Two rubber flaps shut the front and back of a sweeper's brush tunnel. Please design the piece that holds each flap against its sheet-metal wall; one design should serve both.

Take the middle of the bolt line as datum. Four M6 screws stand at 100 and 300 mm to either side of it. The flap is 716 mm wide and reaches 15 mm above the line. One flap is 5 mm thick. The other is 1.5 mm and slit into fingers, with the slits ending 15.5 mm below the line. The tunnel's side walls are 360 mm from the middle.

Grit and stones strike the flaps all day, and the rubber must not pull out between screws. It is wet and dirty there, and flaps are changed by hand. We build 100 machines a year, so 200 pieces.

The screws are 200 mm apart, too far for their heads alone to hold thin rubber. A stiff bar spreads their grip, so this is a strip of S235, 3 mm thick, laser-cut and powder coated.

It is 25 mm wide, centred on the bolt line. Its lower edge lies 12.5 mm below the line, 3 mm above the ends of the slits, so every finger bends freely from below the strip. Its upper edge stays 2.5 mm inside the flap's.

At 700 mm long it ends 8 mm short of the rubber on each side and 10 mm short of the tunnel walls, so it goes in without scraping. Four 6.6 mm holes take the M6 screws with some play. The corners are rounded by 3 mm, which spares hands and rubber. It is symmetrical, so it can't be fitted the wrong way round.

The part in CadQuery (millimetres):

```python
"""Flap strip."""

import cadquery as cq

PLATE = 3
CLEAR = {3: 3.4, 4: 4.5, 5: 5.5, 6: 6.6, 8: 9, 10: 11, 12: 13.5, 16: 16.5}
TUNNEL_Y = 360
STRIP_W = 25

FLAP_SCREWS = [(x, 0) for x in (-300, -100, 100, 300)]

result = (
    cq.Workplane("XY")
    .box(2 * TUNNEL_Y - 20, STRIP_W, PLATE, centered=(True, True, False))
    .edges("|Z")
    .fillet(3)
    .faces(">Z")
    .workplane(origin=(0, 0, PLATE))
    .pushPoints(FLAP_SCREWS)
    .hole(CLEAR[6])
)
```
